- Closes the outer end of a scooter's handle and anchors an elastic cord that keeps the pulled-out handle from getting lost.
- Tube: aluminium, 22 mm outside, 19 mm bore, cut square. The foam grip ends flush with it and is 38 mm across.
- Cord: 3 mm, along the tube, ending in a knot that must not stand out or rattle. Pulling the handle free stretches the cord by about 40 mm.
- The scooter falls on this end, and the side of the hand rests against it. The tube's edge must never cut through.
- Pushed in by hand, without glue or screw.
- Sun, rain and frost.
- 40,000 a year.

This end hits the ground first, so the plug is moulded in TPE, which takes the blow and also grips the tube by itself. Its spigot is 19.8 mm across in a 19 mm bore, 12 mm long, with a tapered lead-in for pushing it home. Whether that holds against years of cord pull is to be tested.

The head is a 37 mm dome, 17 mm high, so it covers the tube's edge and nearly all of the grip's end. Six shallow steps, 0.5 mm deep, ring the dome.

The knot lies in a well, 7 mm across and 9 mm deep, open at the top of the dome. The cord leaves through a 3.4 mm hole in the well's 1.5 mm floor, which the knot can't pass.

A solid head would sink as it cools, so it is hollow from below, with walls of 1.5 to 4.7 mm. Core and cavity part along the axis, with no slides.

The head's shoulder is 24 mm across and solid up to the dome. It reaches 1 mm past the 22 mm tube all round, so the whole edge bears on it, with almost 15 mm of TPE between the edge and the dome's surface. With a shoulder of 21 mm, the outer 0.5 mm of the tube would face the open hollow, and a hard fall could drive the edge past the shoulder to a roof only 2.5 mm thick. The wall at the shoulder is the thickest, up to 4.7 mm, so the first mouldings are to be checked for sink.

The model, in FreeCAD:

```python
"""End plug."""

import FreeCAD as App
import Part
from FreeCAD import Vector
from math import sqrt

HANDLE_D = 22
HANDLE_WALL = 1.5
PLUG_D = 37
PLUG_H = 17
PLUG_SKIRT = 5
PLUG_WALL = 2
PLUG_RIDGES = 6
PLUG_SHOULDER = 24  # reaches past the tube's edge all round


def turned(*points):
    """A round piece from its half section (r, z)."""
    outline = [Vector(x, 0, z) for x, z in points]
    face = Part.Face(Part.makePolygon(outline + outline[:1]))
    return face.revolve(Vector(0, 0, 0), Vector(0, 0, 1), 360)


PLUG_SPIGOT, PLUG_DEEP, WELL_R, WELL_FLOOR = HANDLE_D / 2 - HANDLE_WALL + 0.4, 12, 3.5, 8  # the cord's knot lies in the well

r, step, inner = PLUG_D / 2, (PLUG_H - PLUG_SKIRT) / PLUG_RIDGES, PLUG_SPIGOT - PLUG_WALL
dome = [(r * sqrt(1 - (z / (PLUG_H + 1.5)) ** 2), z) for z in (PLUG_SKIRT + k * step for k in range(PLUG_RIDGES + 1))]
ridges = [p for a, z in dome[:-1] for p in ((a, z), (a - 0.5, z))]
well = [(WELL_R + 0.2, PLUG_H), (WELL_R, WELL_FLOOR), (1.7, WELL_FLOOR), (1.7, WELL_FLOOR - 1.5), (WELL_R + 1.5, WELL_FLOOR - 1.5), (WELL_R + 1.8, PLUG_H - 2.5)]
spigot = [(inner - 0.5, PLUG_H - 2.5), (inner, -PLUG_DEEP), (PLUG_SPIGOT - 0.5, -PLUG_DEEP), (PLUG_SPIGOT - 0.1, 1 - PLUG_DEEP), (PLUG_SPIGOT, 0)]
hollow = [(PLUG_SHOULDER / 2, 0), (PLUG_SHOULDER / 2 + 0.2, 9), (12.8, 9), (r - 2.9, 4.5), (r - 2.3, 0)]

result = turned((r, 0), (r - 0.02, 1), *ridges, dome[-1], *well, *spigot, *hollow)
Part.show(result)
```
